A beach cleaner's rear lift is welded to a 5 mm bulkhead, which would bend under it. We need a cross member, two per machine and 120 a year, to take the lift's forces to the chassis walls.

The walls' inner faces are 680 mm apart. The lift's plates are welded to the bulkhead's rear from z 250 to z 545 above the sand; one member goes in front of the bulkhead near each end of that height. With the lift at its lowest and the actuator stalled, each member takes up to 7.5 kN fore and aft at mid-length, and 2.9 kN at 185 mm to either side.

Reducers 150 mm across are lowered in between the members and the front bulkhead, 256 mm ahead of the rear one. Once fixed they fill z 300 to 450. Expect salt air and damp sand.

This is a beam between two walls, loaded mostly at its middle. Taken as simply supported, it sees 7.5 × 170 + 2.9 × 155 = 1,725 N m.

Square tube 50 × 50 × 3 has a section modulus of about 7,900 mm³, so the stress is 218 MPa against 235 for S235. That leaves out the help of the bulkhead plate and the welded ends. A 2 mm wall would reach about 305 MPa and yield.

A flat face lies against the bulkhead for welding, and the 50 mm depth leaves 206 mm for the reducers to come down. The tube is sawn square to 680 mm, so its ends butt on both walls. Welding closes them, so one 10 mm hole in the underside, at mid-length, vents the tube. It is powder-coated with the chassis. Powder doesn't reach the inside, and an open vent would let salt air in to rust it, with only 7% of strength in hand. So after coating, and before the reducers go in, cavity wax is sprayed through the vent toward both ends, and a sealing plug then closes the hole. A 6 mm hole would vent the tube, but is tight for a wax lance. The larger one costs next to no strength, as it lies midway between the front and rear faces, where the bending stress passes through zero.

The model, in CadQuery:

```python
"""Bulkhead tube. The origin is the tube's middle, not the sand; x runs from wall to wall, y forward and z up."""

import cadquery as cq

WALL_X = 345
PLATE_T = 5
INSIDE_X = WALL_X - PLATE_T
STIFFENER = 50
STIFFENER_WALL = 3


def bar(size, r):
    """A square bar from wall to wall, with rounded long edges."""
    return cq.Workplane("XY").box(2 * INSIDE_X, size, size).edges("|X").fillet(r)


tube = bar(STIFFENER, STIFFENER_WALL + 2).cut(bar(STIFFENER - 2 * STIFFENER_WALL, 2))

# vent; after coating, the tube is waxed inside through it, and it is then plugged
vent = cq.Workplane("XY", origin=(0, 0, -STIFFENER / 2)).circle(10 / 2).extrude(2 * STIFFENER_WALL, both=True)
tube = tube.cut(vent)

result = tube
```
